A small robot carries instruments on a round deck above its motors. Four of these parts hold the deck up.
- Datum: the chassis box's top face. The deck's underside is 64 mm above it.
- The four stand on a 72 mm square about the centre. Motors fill the space up to 18 mm either side of the middle line, and a circuit board stands close behind the rear two, so each part has room for 15 mm diameter.
- Below: 2 mm sheet with a 4.5 mm hole; an M4 × 10 screw comes up through it.
- Above: an M4 × 12 screw comes down through 3.5 mm of deck.
- Load: 85 N on the deck, shared by four. A 50 N sideways push on a mast, 250 mm above the deck's 8 mm plate and 65 mm behind its centre, also ends here.
- Needed: 1,200 a year, for dry rooms.

The sideways push matters more than the payload, which is only 21 N a post. Over the full height it gives 50 × (250 + 8 + 64) = 16.1 N m, or 16.1 / 0.072 / 2 = 112 N up or down in each post. Shear of 50 / 4 = 12.5 N and twist of 50 × 65 / (8 × 36) = 11 N each way give a rear post 26 N; over 64 mm that bends the foot with 1.7 N m, about 10 MPa in a 12 mm bar with an M4 hole.

So strength doesn't set the diameter. I choose 12 mm for a broad shoulder on the thin sheet round its 4.5 mm hole. The post is turned from 6061-T6 bar and faced to 64 mm, because four equal lengths keep the deck flat.

Each end has an M4 thread 11 mm deep. The screws reach 8 and 8.5 mm in, about twice their diameter, and don't bottom. Both ends are the same, with 0.5 mm chamfers. The threads are masked when the post is anodised.

The part in CadQuery (millimetres):

```python
"""Deck post."""

import cadquery as cq

LEAD_IN = 0.5
END_THREAD = 11
END_PILOT = 13.5
POST_D = 12
POST_L = 64

post = (
    cq.Workplane("XY")
    .circle(POST_D / 2)
    .extrude(POST_L)
    .faces("<Z or >Z")
    .edges()
    .chamfer(LEAD_IN)
)
for end in (">Z", "<Z"):
    post = post.faces(end).workplane(origin=(0, 0, 0)).hole(4, END_THREAD)
    post = post.faces(end).workplane(origin=(0, 0, 0)).hole(3.3, END_PILOT)

result = post
```
